- Chain wheel that turns a boom's post, at 1.5 rpm and through less than one turn.
- Chain: ANSI 80, pitch 25.4 mm, rollers 15.88 mm, 15.88 mm between inner plates, plates 24 mm high.
- Driven by an 11-tooth pinion; the ratio must be 3.5 or slightly more.
- Chain pull: 10.4 kN driving, 13.2 kN when the boom is dragged.
- Clamped between a spacer below and the post's flange above, both Ø236, by eight M12 screws on Ø206.
- Centred on the spacer's Ø139.9 spigot, which passes through it. An Ø8 dowel passes through on the Ø206 circle, midway between two screws.
- A guard's inner wall stands 176 mm from the axis.
- Outdoors under the guard, with grain dust. Yearly need: 60.

Eleven teeth times 3.5 is 38.5, so the wheel gets 39: ratio 3.55, pitch radius 157.8 mm. The chain's plates reach to about 170 mm and clear the guard by 6 mm.

The teeth are laser-cut in 15 mm C45 plate. Between the chain's plates that would leave only 0.44 mm a side, so the rim is thinned to 14 mm outside Ø288, which gives 0.94 mm over the plates' whole height. Midway between pins the plates reach in to 157.3 − 12 = 145.3 mm from the axis, and the thinning starts 1.3 mm inside their edges. If it started at Ø292, their inner 0.7 mm would still run beside the full 15 mm with 0.44 mm a side. Above Ø318 the teeth are bevelled by 30° on both faces to lead the chain on.

Roller seats have a radius of 8.1 mm, just over the roller's 7.94. At the pitch line a tooth is 25.4 − 16.2 = 9.2 mm thick. If one tooth took all 13.2 kN, the shear would be 13,200 / (9.2 × 14) = 102 MPa. At this slow speed I leave the teeth unhardened.

The bore is finished to 140 mm for the spigot. Screw holes are 13.5 mm, and zinc plating protects the wheel.

The part in FreeCAD (millimetres):

```python
"""Slew sprocket. Its rim is thinned to the chain, and the teeth are bevelled on both sides."""

import FreeCAD as App
import Part
from FreeCAD import Vector
from math import cos, pi, radians, sin, sqrt, tan

SLEW = -30
CLEAR = {4: 4.5, 5: 5.5, 6: 6.6, 8: 9, 10: 11, 12: 13.5}
RING_INNER_PCD = 206
RING_BOLTS = 8
DOWEL = 8
HUB_BORE = 140
SPROCKET_T = 15
CHAIN_PITCH = 25.4
SEAT_R, TOOTH_H, TOOTH_W, RIM_D, BEVEL_D, TOOTH_BEVEL = 8.1, 7, 14, 288, 318, 30  # ASME B29.1: teeth 14.6 wide at most, with bevelled sides
WHEEL_TEETH = 39
WHEEL_R = CHAIN_PITCH / 2 / sin(pi / WHEEL_TEETH)
Z = Vector(0, 0, 1)


def polar(r, angle):
    return Vector(r * cos(radians(angle)), r * sin(radians(angle)), 0)


def bolt_circle(d):
    return [polar(d / 2, 360 * (k + 0.5) / RING_BOLTS) for k in range(RING_BOLTS)]


def holes(points, d):
    return [Part.makeCylinder(d / 2, SPROCKET_T, point) for point in points]


def turned(profile, start=Vector(0, 0, 0), way=Z):
    """Revolves (diameter, height) points about an axis."""
    points = [start + Vector(d / 2, 0, 0) + way * z for d, z in profile]
    section = Part.Face(Part.makePolygon(points + points[:1]))
    return section.revolve(start, way, 360)


def arc_about(centre, start, end):
    """The short arc from start to end about a centre."""
    middle = (start + end - centre * 2).normalize() * (start - centre).Length
    return Part.Arc(start, centre + middle, end).toShape()


def sprocket_section(teeth, r):
    """Roller seats joined by flanks struck from the next seat; one seat lies on +y."""
    seats = [polar(r, 90 + 360 * k / teeth) for k in range(teeth)]
    flank = CHAIN_PITCH - SEAT_R
    land = sqrt(flank ** 2 - TOOTH_H ** 2)
    edges = []
    for k, seat in enumerate(seats):
        before, after = seats[k - 1], seats[(k + 1) % teeth]
        along, out = (after - seat).normalize(), (after + seat).normalize()
        tips = after - along * land + out * TOOTH_H, seat + along * land + out * TOOTH_H
        edges += [
            Part.Arc(seat + (before - seat).normalize() * SEAT_R, seat * (1 - SEAT_R / r), seat + along * SEAT_R).toShape(),
            arc_about(after, seat + along * SEAT_R, tips[0]),
            Part.LineSegment(*tips).toShape(),
            arc_about(seat, tips[1], after - along * SEAT_R),
        ]
    return Part.Face(Part.Wire(edges))


DOWEL_AT = Vector(0, RING_INNER_PCD / 2, 0)
RIM_STEP = (SPROCKET_T - TOOTH_W) / 2


def hub_holes(bore=HUB_BORE):
    return (
        holes([Vector(0, 0, 0)], bore)
        + holes(bolt_circle(RING_INNER_PCD), CLEAR[12])
        + holes([DOWEL_AT], DOWEL + 0.5)
    )


def sprocket_blank():
    section = sprocket_section(WHEEL_TEETH, WHEEL_R).rotated(Vector(0, 0, 0), Z, -SLEW)
    return section.extrude(Z * SPROCKET_T).cut(hub_holes())


outer = 2 * (WHEEL_R + TOOTH_H + 1)
drop = RIM_STEP + (outer - BEVEL_D) / 2 * tan(radians(TOOTH_BEVEL))
sprocket = sprocket_blank()
for z, way in ((0, Z), (SPROCKET_T, Vector(0, 0, -1))):
    sprocket = sprocket.cut(turned([(RIM_D, 0), (outer, 0), (outer, drop), (BEVEL_D, RIM_STEP), (RIM_D, RIM_STEP)], Vector(0, 0, z), way))

result = sprocket
Part.show(result)
```
